This is the body of a robot arm's elbow joint, 40 a year, indoors. Heights run from the centre of its open mouth. A reducer enters there: flange 115 across, seated at 18 on twelve M4 screws (102 circle), and a 90 mm body reaching 45.5. Ahead of it the forearm's flange turns 4.5 deep in the mouth, and its 115.2 mm PTFE seal ring slides in the bore there, between 1 and 3.5. An 85 mm stator is glued in from 53 to 71, with windings 5.5 longer each way. An end plate lies at 83.5 under four standoffs, whose M3 studs (92 circle) reach 6 into the casting; they also carry the driver board and the cap. Square to the axis, at height 62, the upper arm's spigot, 105.9 across and 12 long, enters an opening whose face is 76 from the axis. Eight radial M4 countersunk screws and a 6 mm radial dowel hold it, under a rubber band on a 115 mm seat. A cap closes the rear along a 15° slope, 107 up on the axis, with a lip 112.6 across. Leads must pass from the side opening to the rear. The joint can load it with 171 N m.

A barrel with a side branch and a lead passage inside would mean milling away most of a solid block, so it is sand cast in A356 with a cored hollow. Only the seats are milled.

The barrel is 120 across and, under the sloping cap, up to 123.5 long. Its general wall is 4.5 mm. At 171 N m the branch sees about 4 N/mm², so strength doesn't set that wall. At the mouth, a 115.2 bore for the reducer and the seal leaves 2.4 mm.

Behind the reducer's seat a 15 mm bulkhead has threads 8.5 mm deep for its screws. From there a sleeve, 100 across with a 7.5 wall, stands free inside the barrel and holds the stator. The 5.5 mm gap round it lets leads run from the branch to the rear, clear of the motor. The standoffs' studs go into the sleeve's end.

The branch is bored 106 with a slot for the dowel, which sets the angle. A milled 113 register takes the cap's lip, so a knock on the cap goes into the casting.

CAD program (FreeCAD, mm):

```python
"""Medium housing."""

import math
import FreeCAD as App
import Part
from FreeCAD import Vector

PITCH = {3: 0.5, 4: 0.7}
CLEAR = {4: 4.5}
LEAD = 0.5  # lead-in chamfer of bores and spigots
GAP, COLLAR = 1, 2  # between a housing's mouth and the next link: running gap, output flange's collar
STEP = GAP + COLLAR
BAND_T = 1.5
KEY_PIN, KEY_PLAY = (6, 12), 0.02  # a spigot's radial dowel, which clocks it and bears torque in a slot of the socket
CAP_SLOPE = 15
CAP_LIP = (1.5, 3)
END_PLATE = 4  # flange of the motor's end plate
DISC_T = 0.5
POST_WAY = 9

# z runs from the housing's mouth to the cap, x along the branch
od, wall, length = 120, 4.5, 132
axis = 62  # mouth to the branch's axis
branch = 76  # joint's axis to the branch's mouth
cap_low = 8.5  # the cap's depth over the branch
screws = (16, 16, 45)  # lengths at the reducer's flange, output and input
post_pcd, posts = 92, 4

# The mouth of a link, which takes a spigot and a ring of countersunk screws under a rubber band
socket_od, socket_bore, socket_depth = 118, 106, 12
socket_screws, socket_m = 8, 4

# Hollow strain wave unit, 100:1, with its own crossed roller bearing
reducer_od, reducer_flange, reducer_pcd, reducer_m = 115, 9, 102, 4
reducer_body, reducer_depth, reducer_rise, reducer_length = 90, 27.5, 21, 55.5

# Frameless motor kit
motor_od, motor_rim = 85, 2.2

seat = reducer_rise - STEP
lip = reducer_od + 0.2
bulkhead = seat + 2 * reducer_m + 7
body_end = seat + reducer_depth + 1
input_end = reducer_length - STEP - 1
stator = input_end + 1.5
disc = input_end + screws[2] - 4 - DISC_T
plate = disc + DISC_T - 5
sleeve = plate - END_PLATE
sleeve_d = post_pcd + 8
rim = length - cap_low - od / 2 * math.tan(math.radians(CAP_SLOPE))  # the cap's seam on the axis
register = max(od - 2 * wall + 2, post_pcd + POST_WAY)
register_floor = max(sleeve, math.floor(2 * rim + cap_low - length - CAP_LIP[1]))

REDUCER_SCREWS = 12
BLEND = 2.5  # between a housing and its branch

ORIGIN = Vector(0, 0, 0)
X, Y, Z = Vector(1, 0, 0), Vector(0, 1, 0), Vector(0, 0, 1)


def turned(profile):
    """A round piece from its half section (radius, z)."""
    points = [Vector(r, 0, z) for r, z in profile]
    return Part.Face(Part.makePolygon(points + points[:1])).revolve(ORIGIN, Z, 360)


def circle_of(tool, pcd, count, z=0, start=0):
    return [tool.translated(Vector(pcd / 2, 0, z)).rotated(ORIGIN, Z, start + 360 * k / count) for k in range(count)]


def tapped(m, depth):
    """A blind thread at its major diameter, the tap drill 3 pitches further. Its z points out of the material."""
    r, core = m / 2, (m - PITCH[m]) / 2
    end = -depth - 3 * PITCH[m]
    return turned([(0, 0.5), (r, 0.5), (r, -depth), (core, -depth), (core, end), (0, end - 0.6 * core)])


def countersunk(d, depth, sink):
    """A clearance hole with its 90 degree countersink. Its z points out of the material."""
    r = d / 2
    return turned([(0, 0.5), (sink / 2, 0.5), (sink / 2, 0), (r, r - sink / 2), (r, -depth), (0, -depth)])


branch_mouth = App.Placement(Vector(branch, 0, axis), App.Rotation(Y, 90)).toMatrix()
cap_seam = App.Placement(Vector(0, 0, rim), App.Rotation(Y, -CAP_SLOPE)).toMatrix()

# Barrel and branch, cut off at the cap's sloping seam
barrel = Part.makeCylinder(od / 2, length + 20).rotated(ORIGIN, Z, 180)
arm = Part.makeCylinder(socket_od / 2, branch, Vector(0, 0, -branch)).transformed(branch_mouth)
skin = barrel.fuse(arm).removeSplitter()
skin = skin.makeFillet(BLEND, [e for e in skin.Edges if type(e.Curve) not in (Part.Circle, Part.Line)])
skin = skin.cut(Part.makeBox(300, 300, 100, Vector(-150, -150, 0)).transformed(cap_seam))

# Stepped bore: reducer's flange and body, windings, stator, and the cap's register, with their lead-ins
room = od / 2 - wall
neck = motor_od / 2 - motor_rim + 1
bores = turned([
    (0, -1), (lip / 2 + LEAD + 1, -1), (lip / 2, LEAD), (lip / 2, seat),
    (reducer_body / 2 + LEAD, seat), (reducer_body / 2, seat + LEAD), (reducer_body / 2, body_end),
    (neck, body_end), (neck, stator), (motor_od / 2, stator),
    (motor_od / 2, sleeve - LEAD), (motor_od / 2 + LEAD, sleeve),
    (sleeve_d / 2, sleeve), (sleeve_d / 2, bulkhead), (room, bulkhead),  # the stator's sleeve stands free inside the barrel
    (room, register_floor), (register / 2, register_floor), (register / 2, length + 1), (0, length + 1),
]).rotated(ORIGIN, Z, 180)

# The cored hollow of the branch: it runs round the stator's sleeve into the room under the cap
branch_room = socket_od / 2 - wall
bore_r = socket_bore / 2
hollow = turned([
    (0, -branch), (branch_room, -branch), (branch_room, -socket_depth - 4), (bore_r, -socket_depth - 1),
    (bore_r, -LEAD), (bore_r + LEAD + 1, 1), (0, 1),
]).transformed(branch_mouth)
sleeve_r = sleeve_d / 2 - 0.01
hollow = hollow.cut(turned([
    (0, -1), (od / 2, -1), (od / 2, bulkhead + 2), (sleeve_r, bulkhead + 2), (sleeve_r, sleeve), (0, sleeve),
]).rotated(ORIGIN, Z, 180))

# The band's seat and the dowel's slot
band_r = socket_od / 2 - BAND_T
band_seat = turned([
    (band_r, -socket_depth), (socket_od / 2 + 1, -socket_depth), (socket_od / 2 + 1, 1), (band_r, 1),
]).transformed(branch_mouth)
slot_x = (socket_od - socket_bore) / 2 + 1
slot_w, slot_depth = KEY_PIN[0] + KEY_PLAY, (socket_depth + KEY_PIN[0]) / 2 + 0.5
key_slot = Part.makeBox(
    slot_x, slot_w, slot_depth,
    Vector((socket_od + socket_bore) / 4 - slot_x / 2, -slot_w / 2, -slot_depth),
).transformed(branch_mouth)

casting = skin.cut(bores).cut(hollow).cut(band_seat).cut(key_slot).removeSplitter()

# In the reducer's seat, in the sleeve's end, and round the branch
reducer_hole = tapped(reducer_m, screws[0] - reducer_flange + 1.5).rotated(ORIGIN, X, 180)
holes = circle_of(reducer_hole, reducer_pcd, REDUCER_SCREWS, seat)
holes += circle_of(tapped(3, 7.5), post_pcd, posts, sleeve, 180 / posts)
socket_hole = countersunk(CLEAR[socket_m], (socket_od - socket_bore) / 2, 2.24 * socket_m + 0.6).rotated(ORIGIN, Y, 90)
holes += [h.transformed(branch_mouth) for h in circle_of(
    socket_hole, socket_od - 2 * BAND_T, socket_screws, -socket_depth / 2, 180 / socket_screws)]

result = casting.cut(holes).removeSplitter()
Part.show(result)
```
